- Guides the upper end of a sliding steel bar inside a dial scale, so that the bar neither tilts nor swings to front or back.
- Datum: front face of the fixed steel plate that it is fastened to, in an M3 thread 3.3 mm deep.
- A nylon sleeve, 15 mm long with a 5.3 mm bore, surrounds it and stands on that face.
- The bar, 2 mm thick, slides up and down in front of the sleeve. Its upright slot is 5.6 mm wide.
- The bar needs 0.3 mm of play on each side and on each face.
- Side force: about 1 N; friction there falsifies the reading.
- A gear's teeth pass 8 mm from its axis.
- Fitted from the front with a hand tool. 30,000 a year, in damp air.

The play decides the lengths. Sleeve, bar and two gaps add up to 15 + 2 + 0.6 = 17.6 mm, so that is the shoulder between plate and head. Because the shoulder tightens against the plate, the gap doesn't depend on how hard the fitter turns.

The shank is 5 mm, which leaves 0.3 mm either side in the bar's slot. The head is 8 mm across, so it overlaps the slot by 1.2 mm a side and still clears the gear by 4 mm. A 1 mm slot takes a screwdriver.

It is cold headed from C10C wire with a rolled M3 thread, 3.5 mm long. Heading makes head and shoulder without chips, a good match for 30,000 simple pins. Zinc plate keeps rust, and so friction, away.

The part in FreeCAD (millimetres):

```python
"""Guide post."""

import FreeCAD as App
import Part
from FreeCAD import Vector

PLAY = 0.3  # the bar's, on each side and each face
M3 = 3
PIN_D, PIN_HEAD, PIN_SLOT = 5, (8, 2.4), (1, 1)  # shank; head across and high; slot wide and deep
POST_THREAD = 3.5
BAR_T = 2
SLEEVE_L = 15
FRAME_Y = BAR_T / 2 + PLAY + SLEEVE_L
GUIDE_L = FRAME_Y + BAR_T / 2 + PLAY
length = GUIDE_L
top = length + PIN_HEAD[1]


def edges_at(shape, z):
    return [e for e in shape.Edges if abs(e.CenterOfMass.z - z) < 1e-4]


shank = Part.makeCylinder(PIN_D / 2, length)
thread = Part.makeCylinder(M3 / 2, POST_THREAD, Vector(0, 0, -POST_THREAD))
head = Part.makeCylinder(PIN_HEAD[0] / 2, PIN_HEAD[1], Vector(0, 0, length))

head = head.makeFillet(0.5, edges_at(head, top))
thread = thread.makeChamfer(0.3, edges_at(thread, -POST_THREAD))
screw = shank.multiFuse([thread, head])

slot = Part.makeBox(
    2 * PIN_HEAD[0],
    PIN_SLOT[0],
    PIN_SLOT[1] + 1,
    Vector(-PIN_HEAD[0], -PIN_SLOT[0] / 2, top - PIN_SLOT[1]),
)
screw = screw.cut(slot).removeSplitter()

result = screw
Part.show(result)
```
